The deck closes the front of a robot's tub and carries its free front wheel and electronics. Coordinates in mm: x ahead of the rear axle, y left.

1. Fit between walls whose inner faces are at y ±268 up to x 449, then taper to ±65.5 at x 819. Its rear edge lies on a front wall at x 444 to 447.
2. Swivel housing at (696, 0): 56 pilot through the deck, four M8 on a 76 circle at 45 degrees.
3. The wheel's axle is 142 below the underside and may be pushed back with 390 N.
4. M4 feet at (513/597, ±132), (458, 25), (494, 85), (467/485, -92), (650, -127/-53).
5. Circuit board on six M3 posts at x 525/615, y -70/0/70.
6. A hollow post, bore 13, drains rain through the deck at (506, -10).
7. Damp, splashed from below; 100 a year.

The push on the wheel sets the gauge. 390 N at 142 mm is 55 N m, and across the 54 mm between bolt pairs it pulls about 0.5 kN at each of two M8 screws. I use 4.76 mm 5052-H32 here, so the plate stays stiff round the housing without a reinforcing ring.

It stays flat. The side walls are welded to its edges and the front wall to its rear, so a fold would add little. The laser cuts outline and holes in one pass: 56.4 mm for the pilot, which leaves 0.2 mm all round, and 9 mm for the M8 screws.

Ten 5.4 mm holes take press-in M4 nuts and six 4.2 mm holes take the board's press-in posts, so the electronics are screwed down from above. The 13 mm drain hole matches the post's bore, and the post is welded over it to keep its water away from the electronics. Powder coat follows after welding.

CAD program (build123d, mm):

```python
"""Nose deck."""

import math
from build123d import *

THIN, SHEET, PLATE = 1.9, 3.04, 4.76
BEND_R = {THIN: 2, SHEET: 4, PLATE: 6}
CLEAR = {3: 3.4, 4: 4.5, 5: 5.5, 6: 6.6, 8: 9, 10: 11, 12: 13.5}
CLINCH_HOLE, STANDOFF_HOLE = 5.4, 4.2
HALF = 271
CORNER = 450
NOSE = 822
TAPER = 28.7
INNER = HALF - SHEET
FRONT_WALL = 447
DECK = 262
PROP_AT = (506, -10)
PROP_D = 19.05
PROP_WALL = 3
HARNESS_X = 650
SWIVEL_X = 696
HOUSING_PCD = 76
HOUSING_PILOT = 56
DECK_EQUIPMENT = {
    "receiver": ((555, 132), [(-42, 0), (42, 0)]),
    "modem": ((555, -132), [(-42, 0), (42, 0)]),
    "lift": ((476, 55), [(-18, -30), (18, 30)]),
    "cable stop": ((476, -92), [(-9, 0), (9, 0)]),
    "hood socket": ((HARNESS_X, -90), [(0, -37), (0, 37)]),
}
BOARD_AT = (570, 0)
BOARD_POSTS = [(x, y) for x in (-45, 45) for y in (-70, 0, 70)]


def feet(table, *names):
    return [(x + u, y + v) for name, ((x, y), holes) in table.items() if not names or name in names for u, v in holes]


def outline(*corners):
    """A polygon; a corner's third number is its radius."""
    points = [c[:2] for c in corners]
    if sum(a[0] * b[1] - a[1] * b[0] for a, b in zip(points, points[1:] + points[:1])) < 0:
        points.reverse()
    with BuildSketch() as shape:
        Polygon(*points, align=None)
        for corner in corners:
            if len(corner) == 3:
                fillet(shape.vertices().sort_by_distance((*corner[:2], 0))[0], corner[2])
    return shape.sketch


knee = CORNER - SHEET * math.tan(math.radians(TAPER / 2))
tip = NOSE - SHEET, INNER - (NOSE - SHEET - knee) * math.tan(math.radians(TAPER))
half = [(FRONT_WALL - SHEET, INNER), (knee, INNER, BEND_R[SHEET]), tip]
with BuildPart() as deck:
    with BuildSketch(Plane.XY.offset(DECK)):
        add(outline(*half, *[(c[0], -c[1], *c[2:]) for c in half[::-1]]))
        with Locations((SWIVEL_X, 0)):
            Circle(HOUSING_PILOT / 2 + 0.2, mode=Mode.SUBTRACT)
            with PolarLocations(HOUSING_PCD / 2, 4, 45):
                Circle(CLEAR[8] / 2, mode=Mode.SUBTRACT)
        with Locations(*feet(DECK_EQUIPMENT)):
            Circle(CLINCH_HOLE / 2, mode=Mode.SUBTRACT)
        with Locations(BOARD_AT), Locations(*BOARD_POSTS):
            Circle(STANDOFF_HOLE / 2, mode=Mode.SUBTRACT)
        with Locations(PROP_AT):
            Circle(PROP_D / 2 - PROP_WALL, mode=Mode.SUBTRACT)
    extrude(amount=PLATE)

result = deck.part
```
